- Datum: z = 0 at the front face of a DIN 472 16 x 1 circlip, forward positive. The cover rests on the circlip and closes an air cylinder.
- Housing: 16 mm seat, narrowing at 45° from 16 mm at z = 4.4 to 15.6 mm at z = 4.6. The circlip's groove is 1.1 mm wide, with a 0.6 mm lead-in ahead of it; the cover passes both on its way in. The housing ends at z = -2.3.
- Seal: O-ring 14.5 x 1, from stock.
- The piston's 13 mm bumper must land at z = 4.7. An 8.4 mm boss inside the bumper trails its face by 0.3 mm, and the bumper gives 0.5 mm. The boss must not strike.
- Load to the rear: 211 N at proof pressure, 430 N knocks.
- Greased air, 5 to 50 °C. 1,000 a year.

The cover has to go in straight, seal, and take the piston's blow on its face. I turn it from brass C360 and nickel-plate it.

Its diameter is 15.95 mm, 0.05 mm under the seat. The O-ring groove is 14.5 mm at its root, which squeezes the 1 mm cord by 25%. Ahead of the groove is a land of 2.5 mm, 2.2 mm behind its chamfer. That spans the 1.7 mm of circlip groove and lead-in, so the cover cannot tip into them. The land behind the ring needs only 0.8 mm. The front chamfer stops on the housing's cone.

With 4.7 mm of thickness the bumper lands where it should. A pocket 9 mm across and 0.8 mm deep keeps the boss clear: at full squeeze it enters only 0.2 mm. A 7 mm hub on the rear stays inside the housing.

The model, in CadQuery:

```python
"""Rear cover. z = 0 bears on the circlip; the hub points to the rear."""

import cadquery as cq

EDGE = 0.3  # broken edges and lead-ins
POCKET_D = 9
COVER_D = 15.95
COVER_GROOVE_D, COVER_GROOVE_W = 14.5, 1.4
COVER_REAR_LAND, COVER_FRONT_LAND = 0.8, 2.5  # the front land spans the circlip groove and guides the cover before its seal is squeezed
COVER_T = COVER_REAR_LAND + COVER_GROOVE_W + COVER_FRONT_LAND
COVER_HUB_D, COVER_HUB_L = 7, 2
COVER_EDGE = 0.1  # on the circlip's side
COVER_POCKET_L = 0.8  # takes the piston's boss, so that only the bumper lands; it gives 0.5 at full speed and load

groove = (
    cq.Workplane("XY")
    .workplane(offset=COVER_REAR_LAND)
    .circle(COVER_D)
    .circle(COVER_GROOVE_D / 2)
    .extrude(COVER_GROOVE_W)
)

cover = (
    cq.Workplane("XY")
    .circle(COVER_D / 2)
    .extrude(COVER_T)
    .faces("<Z")
    .edges()
    .chamfer(COVER_EDGE)
    .faces(">Z")
    .edges()
    .chamfer(EDGE)
    .faces("<Z")
    .workplane()
    .circle(COVER_HUB_D / 2)
    .extrude(COVER_HUB_L)
    .faces("<Z")
    .edges()
    .chamfer(EDGE)
    .faces(">Z")
    .workplane()
    .hole(POCKET_D, COVER_POCKET_L)
    .cut(groove)
)

result = cover
```
